Customers bolt their tools to this part at the end of our robot arm, so its front must follow ISO 9409-1-50-4-M6: 63 mm locating diameter, 31.5 mm recess, four M6 threads on a 50 mm circle and a 6 mm pin hole on it, 45° from the threads.

Measure back from the front face. The arm's housing ends at 6 mm and has a 63 mm bore down to a seat at 11 mm; inside the seat it is open, 48 mm across. The seat has four M3 threads on a 54 mm circle, the first 24° clockwise from the pin hole, and a 3 mm dowel on a 56 mm circle, 90° anticlockwise from it, standing 5 mm proud. Connectors on a circuit board behind reach forward to 8.6 mm, within 39 mm diameter.

The wrist can twist with 69 N m. Tools are changed often and the shop is damp. One an arm, 400 a year.

Threads that are used again and again want a strong alloy: 7075-T6, turned with recess and locating diameter in one chucking so that they are concentric, then drilled and tapped. Bare, it would pit in a damp shop, so it is then anodised, 10 µm thick. Half of the coat grows outward, so the recess and the pin hole are cut 0.01 mm larger, to 31.51 and 6.01 mm. The dowel's hole, 3.03 mm, has room for it.

It is 11 mm thick. The rear 5 mm sits in the housing; the front 6 mm stands out for the tool to centre on. The M6 threads are blind. Right through, they would let water in: they reach in to 44 mm diameter and the housing is open to 48 mm, so each would leave a gap 2 mm wide to the circuit board. Their holes are 10 mm deep and flat-bottomed, since a drill's 1.5 mm point would break through the last 1 mm. They are tapped 8 mm, which is as far as a tool's screws may go in. Sealant on the seat and on the M3 screws keeps water out there.

From behind, a 41 mm pocket, 3 mm deep, clears the connectors by 0.6 mm. The standard's recess is 6 mm deep from the front, so a 2 mm floor remains between them.

The four M3 screws go in from the front and their heads sink 2 mm below the face, under any tool. If they slipped at 69 N m, the dowel alone would take 69 / 0.028 = 2.5 kN. Over 3 × 5 mm that presses with 164 MPa, which 7075 bears. The dowel's own 7.1 mm² are sheared with 349 MPa, so it must be a hardened one; a soft pin could give way.

CAD program (FreeCAD, mm):

```python
"""Tool flange. z = 0 is its front face, on which the tool sits; depths behind it run toward -z, into the arm"""

import math
import FreeCAD as App
import Part
from FreeCAD import Vector

SLIP = 0.04  # comes off a spigot or running pin
LEAD_IN = 0.5
PITCH = {2: 0.4, 2.5: 0.45, 3: 0.5, 4: 0.7, 5: 0.8, 6: 1, 8: 1, 10: 1.5, 20: 1.5}  # M8 and M20 are connector threads
CLEARANCE = {2.5: 2.9, 3: 3.4, 4: 4.5, 5: 5.5, 6: 6.6, 8: 9}
FLANGE_D, FLANGE_T, FLANGE_PCD, FLANGE_RECESS, FLANGE_DEPTH, FLANGE_PIN = 63, 11, 50, 31.5, 6, 6  # ISO 9409-1-50-4-M6
FLANGE_SCREW_PCD, FLANGE_SCREW_ANGLE, FLANGE_DOWEL_PCD = 54, -24, 56
FLANGE_POCKET = 41
FLANGE_POCKET_DEPTH = 3
FLANGE_THREAD = 8  # as far as a tool's screws may go in; the hole is 2 deeper
COAT = 0.01  # anodising makes a bore so much smaller
DOWN = Vector(0, 0, -1)


def circle_of(pcd, count, z=0, start=0):
    """Places on a screw circle."""
    angles = [math.radians(start + 360 * k / count) for k in range(count)]
    return [Vector(pcd / 2 * math.cos(a), pcd / 2 * math.sin(a), z) for a in angles]


def chamfered(corners):
    """The points of an outline of (r, z) corners; a third number breaks that corner."""
    points = []
    for before, corner, after in zip([corners[-1], *corners], corners, [*corners[1:], corners[0]]):
        if len(corner) == 2:
            points.append(corner)
            continue
        for other in (before, after):
            share = corner[2] / math.dist(corner[:2], other[:2])
            points.append(tuple(a + (b - a) * share for a, b in zip(corner[:2], other[:2])))
    return points


def turn(corners):
    """Revolves an outline of (r, z) corners about z."""
    points = [Vector(r, 0, z) for r, z in chamfered(corners)]
    outline = Part.Face(Part.makePolygon(points + points[:1]))
    return outline.revolve(Vector(0, 0, 0), Vector(0, 0, 1), 360)


class Holes:
    """Like holes, each running down the -z of its place. kind: drill, flat (a counterbore), ream or tap."""

    def __init__(self, kind, d, depth, places, through=False):
        self.kind = kind
        self.d = d
        self.depth = depth
        self.places = places
        self.through = through

    @property
    def pilot(self):
        """Diameter and depth of the drill that goes first."""
        d = {"tap": round(self.d - PITCH.get(self.d, 0), 2), "ream": round(self.d - (0.1 if self.d < 3 else 0.2), 1)}.get(self.kind, self.d)
        more = {"tap": 2 * PITCH.get(self.d, 0), "ream": 1}.get(self.kind, 0)
        return d, self.depth + (0 if self.through else more)


def drill(body, sets):
    cutters = []
    for holes in sets:
        for place in holes.places:
            cutters.append(Part.makeCylinder(holes.d / 2, holes.depth, place, DOWN))
            if holes.pilot[1] > holes.depth:
                cutters.append(Part.makeCylinder(holes.pilot[0] / 2, holes.pilot[1], place, DOWN))
    return body.cut(cutters)


def tool_flange_outline():
    r, recess = (FLANGE_D - SLIP) / 2, (FLANGE_RECESS + COAT) / 2
    pocket = [(FLANGE_POCKET / 2, -FLANGE_T), (FLANGE_POCKET / 2, FLANGE_POCKET_DEPTH - FLANGE_T), (0, FLANGE_POCKET_DEPTH - FLANGE_T)]
    return [(recess, 0, LEAD_IN), (r, 0, LEAD_IN), (r, -FLANGE_T, LEAD_IN), *pocket, (0, -FLANGE_DEPTH), (recess, -FLANGE_DEPTH)]


def tool_flange_holes():
    return [
        Holes("tap", 6, FLANGE_THREAD, circle_of(FLANGE_PCD, 4, 0, 45)),  # ISO 9409-1-50-4-M6; blind against water, with a flat bottom
        Holes("ream", FLANGE_PIN + COAT, FLANGE_DEPTH, circle_of(FLANGE_PCD, 1)),
        Holes("drill", CLEARANCE[3], FLANGE_T, circle_of(FLANGE_SCREW_PCD, 4, 0, FLANGE_SCREW_ANGLE), True),
        Holes("flat", 6, 5, circle_of(FLANGE_SCREW_PCD, 4, 0, FLANGE_SCREW_ANGLE)),
        Holes("ream", 3.03, FLANGE_T, circle_of(FLANGE_DOWEL_PCD, 1, 0, 90), True),
    ]


outline = tool_flange_outline()
holes = tool_flange_holes()

piece = turn(outline)
piece = drill(piece, holes)

result = piece
Part.show(result)
```
